The rod of a lift cylinder in a stacker's mast pushes a head that carries a chain wheel.

- Datum: upper face of the piston, which has an M16 thread, 21 mm of it usable.
- The rod slides through a guide ring and wiper of 32 mm nominal bore. Stroke is 800 mm.
- A pair of spherical washers, 30 mm across, 17 mm smallest bore and 9 mm high together, starts 898 mm above the datum. The head lies on them.
- The head has a 20 mm hole, 18 mm deep to its slot, and must float 2 mm each way. An M5 screw crosses that hole 7 mm up, to keep the rod from dropping out.
- Worst push: 20 kN at the relief valve's setting. Fully out, it is 1,870 mm from the cylinder's foot to the washers.
- Fibre dust settles on it. 600 a year.

Buckling is the first question. Taken as a 32 mm bar over the whole 1,870 mm with pinned ends, it fails at π² × 210,000 × 51,000 / 1,870² = about 30 kN, 1.5 times the worst push. The stiffer barrel over the lower half adds to that.

Bright C45 bar is turned at its ends, ground to 31.92 mm and hard-chromed to about 31.96 mm. The chrome resists the dust that the wiper scrapes off.

The push passes through shoulders, not threads. Below, the rod seats on the piston round an M16 end, 18 mm long, whose 13 mm relief lets it screw fully home. Above, a shoulder carries the washers.

A 16 mm spigot, 25 mm long, passes the washers and enters the head with 2 mm of float all round. Its 9 mm cross hole gives the M5 keeper the same freedom, so the head can shift without bending the rod.

CAD program (CadQuery, mm):

```python
"""Piston rod."""

import cadquery as cq

PITCH = {3: 0.5, 4: 0.7, 5: 0.8, 6: 1, 8: 1.25, 10: 1.5, 12: 1.75, 16: 2, 20: 2.5}
BODY_TOP = 1250
FRAME_X = 358
SIDE_FRAME_T = 8
FOOT = (2 * (FRAME_X + SIDE_FRAME_T), 130, 55)
FOOT_Z = 20
FOOT_TOP = FOOT_Z + FOOT[2]
FINGER_GAP = 26
INNER_TOP = BODY_TOP + FINGER_GAP
ROD_D = 32
ROD_PLAY = 0.08
BASE_H = 115
BASE_SPIGOT = 15
BARREL_Z = FOOT_TOP + BASE_H
PISTON_Z = BARREL_Z + BASE_SPIGOT
PISTON_H = 40
PISTON_THREAD = (16, 18)
CHAIN_HEAD_Z = INNER_TOP - 124
ROD_SPIGOT = (16, 25)
KEEPER_Z = 7
KEEPER_HOLE_D = 9
BALL_SEAT_H = 9
ROD_L = CHAIN_HEAD_Z - BALL_SEAT_H - PISTON_Z - PISTON_H


def turned(points):
    """Round piece from its half section (radius, height)."""
    return cq.Workplane("XZ").polyline(points).close().revolve(360, (0, 0, 0), (0, 1, 0))


r, (d, reach), spigot_r, top = (ROD_D - ROD_PLAY) / 2, PISTON_THREAD, ROD_SPIGOT[0] / 2, ROD_L + ROD_SPIGOT[1]
relief = d / 2 - 0.75 * PITCH[d]
section = [(0, -reach), (d / 2 - 1.8, -reach), (d / 2, 1.8 - reach), (d / 2, -5), (relief, -5), (relief, 0), (r - 1, 0), (r, 2), (r, ROD_L - 2), (r - 1, ROD_L),
           (spigot_r, ROD_L), (spigot_r, top - 1), (spigot_r - 1, top), (0, top)]
keeper_hole = (
    cq.Workplane("XZ", origin=(0, 0, ROD_L + BALL_SEAT_H + KEEPER_Z))
    .circle(KEEPER_HOLE_D / 2)  # the keeper screw passes with play
    .extrude(ROD_D, both=True)
)
rod = turned(section).cut(keeper_hole)

result = rod
```
